Base of a 40 kg indoor robot, 100 a year. Positions are x/y in mm from the robot's middle, front −y.

Under it:
- six casters, M5 on 46 × 32: ±110/−206; ±100/210, turned 45°; ±264/−105, turned 90°. An outer one may take 200 N
- pivot blocks, M5 on 38 × 26: ±131.5/−133; 4 mm cheeks rise on both sides of each, at ±98, y −147 to −113, and at ±165, y −147 to 6
- charging block, M5: ±43/−100; terminals ±19/−100
- five skirt brackets, M5, 43 and 63 inward of 0/−241 (along y), ±241/−207 (45°), ±181/104 (along x)
- drop sensor: 0/222, M5 at 0/208

On it:
- posts, M8: ±80/−122, ±92/112
- spring posts, M6: ±131.5/29
- lidar, M5 on 76 × 76: 0/−176
- battery strap, M5: ±82/52, ±82/80; panel ±54/221
- guard, M5: ±62/−143, ±222/−143

Wheels, 150 × 40, stand at ±190/−28. Their 57 mm motors reach in to x ±36 and swing. Screws overhead at ±16/±29 are turned from below.

Everything bolts to one level, so a flat plate does the job: S235, laser-cut, then drilled, tapped and powder-coated. At 6 mm thick it gives M5 threads more than their own diameter, and most parts need no nuts.

The outline follows the casters. A lobe reaches out to each outer one, about 72 mm wide at its root. With 200 N at a lever of up to 115 mm, the stress there is 200 × 115 / (72 × 6²/6) = 53 MPa, far below 235.

From each side a bay is cut in for wheel and motor. It is 78 mm wide at the 57 mm motor, which leaves about 10 mm before and behind it to swing, and it ends at x 30. The bridge between the bays is 60 mm wide.

Slots of 10 × 44 mm pass the inner pivot cheeks. The outer ones stand in the bay and in a 10 mm notch that runs on from it to y −152, with 3 mm free on either side. A 60 × 24 mm window clears the charging terminals, and four 12 mm holes let screws and key through to the screws overhead.

The part in CadQuery (millimetres):

```python
"""Chassis plate."""

import math
import cadquery as cq

SIDES = (1, -1)  # the robot faces -y, so its left is +x
CLEAR = {2.5: 2.7, 3: 3.4, 4: 4.5, 5: 5.5, 6: 6.6, 8: 9}


def pairs(*spots):
    return [(s * x, y) for x, y in spots for s in SIDES]


def fours(x, y):
    return pairs((x, y), (x, -y))


CHASSIS_T = 6
CHASSIS = ((53, -226, 20), (86, -241, 20), (183, -241, 55), (290, -132, 20), (290, -72, 12), (238, -72, 8), (238, -110, 8), (170, -110, 4), (170, -152, 4),
           (160, -152, 4), (160, -67, 5), (30, -67, 8), (30, 11, 8), (160, 11, 5), (160, 102, 20), (144, 135, 20), (140, 177, 20), (137, 208, 10), (99, 246, 10))
POSTS = pairs((80, -122), (92, 112))
FOOT_SCREWS = fours(16, 29)
SKIRT_FEET = ((0, -241, -90), (241, -207, -45), (-241, -207, -135), (181, 104, 0), (-181, 104, 180))  # x, y, heading
FOOT_HOLES = (-43, -63)
CASTERS = pairs((110, -206), (100, 210))
CASTER_HOLES = fours(23, 16)
OUTRIGGERS = pairs((264, -105))  # a caster in each front lobe against tipping sideways
CASTER_TURNS = (0, 0, -45, 45, 90, 90)  # the plates lie along the skirt's rim
FLANGE_X = 163
PIVOT_Y = -133
SWING_T = 4
SWING_IN = 100
CHEEK = (-14, 20, -13)
CHEEK_SLOT = (10, 44, 4)
BLOCK_X = (SWING_IN + FLANGE_X) / 2
BLOCK_HOLES = fours(19, 13)
SPRING_Y = 29
LIDAR_Y = -176
LIDAR_SCREWS = fours(38, 38)
BATTERY = (135, 160, 66)
BATTERY_Y = 38
STRAP_HOLES = pairs((82, 14), (82, 42))
PANEL_Y = BATTERY_Y + BATTERY[1]
PANEL_HOLES = pairs((54, 23))
DOCK_Y = -100
DOCK_SCREWS = pairs((43, 0))
LINER_SCREWS = pairs((62, -143), (222, -143))
REAR_CLIFF = (0, 222, 90)
CLIFF_D = 12
CLIFF_SCREW = [(-14, 0)]


def outline(corners):
    """A closed wire through corners (x, y, radius)."""
    points, bends = [cq.Vector(x, y, 0) for x, y, _ in corners], []
    for i, (p, (_, _, r)) in enumerate(zip(points, corners)):
        u, v = (points[i - 1] - p).normalized(), (points[(i + 1) % len(points)] - p).normalized()
        half = u.getAngle(v) / 2
        bends.append((p + u * (r / math.tan(half)), p + (u + v).normalized() * (r / math.sin(half) - r), p + v * (r / math.tan(half))))
    start, middle, end = bends[0]
    wire = cq.Workplane("XY").moveTo(start.x, start.y).threePointArc(middle, end)
    for start, middle, end in bends[1:]:
        wire = wire.lineTo(start.x, start.y).threePointArc(middle, end)
    return wire.close()


def both_sides(half):
    return [*half, *[(-c[0], *c[1:]) for c in half[::-1]]]


def oblongs(spots, w, h, r):
    return cq.Workplane("XY").pushPoints(spots).rect(w, h).extrude(CHASSIS_T).edges("|Z").fillet(r)


def moved(spots, *middles):
    return [(x + dx, y + dy) for dx, dy in middles for x, y in spots]


def spots_of(places, spots):
    """The spots of each place (x, y, heading)."""
    found = []
    for px, py, heading in places:
        c, s = math.cos(math.radians(heading)), math.sin(math.radians(heading))
        found += [(px + x * c - y * s, py + x * s + y * c) for x, y in spots]
    return found


CASTER_PLATES = [(x, y, turn) for (x, y), turn in zip(CASTERS + OUTRIGGERS, CASTER_TURNS)]
BLOCK_SCREWS = moved(BLOCK_HOLES, *pairs((BLOCK_X, PIVOT_Y)))
SPRINGS = pairs((BLOCK_X, SPRING_Y))
FOOT_BRACKET_SCREWS = spots_of(SKIRT_FEET, [(x, 0) for x in FOOT_HOLES])
CHASSIS_THREADS = [*spots_of(CASTER_PLATES, CASTER_HOLES), *moved(LIDAR_SCREWS, (0, LIDAR_Y)), *moved(STRAP_HOLES, (0, BATTERY_Y)),
                   *moved(PANEL_HOLES, (0, PANEL_Y)), *moved(DOCK_SCREWS, (0, DOCK_Y)), *FOOT_BRACKET_SCREWS, *spots_of([REAR_CLIFF], CLIFF_SCREW), *LINER_SCREWS]

plate = (
    outline(both_sides(CHASSIS)).extrude(CHASSIS_T)
    .faces(">Z").workplane(origin=(0, 0, 0))
    .pushPoints(POSTS).hole(CLEAR[8])
    .pushPoints(SPRINGS).hole(CLEAR[6])
    .pushPoints(BLOCK_SCREWS).hole(CLEAR[5])
    .pushPoints(CHASSIS_THREADS).hole(5)
    .pushPoints(FOOT_SCREWS).hole(12)  # the mast's screws and their key pass from below
    .pushPoints([REAR_CLIFF[:2]]).hole(CLIFF_D)
)
plate = plate.cut(oblongs([(0, DOCK_Y)], 60, 24, 8))  # terminals of the dock contacts
plate = plate.cut(oblongs(pairs((SWING_IN - SWING_T / 2, PIVOT_Y + (CHEEK[0] + CHEEK[1]) / 2)), *CHEEK_SLOT))  # the swing arms' inner cheeks

result = plate
```
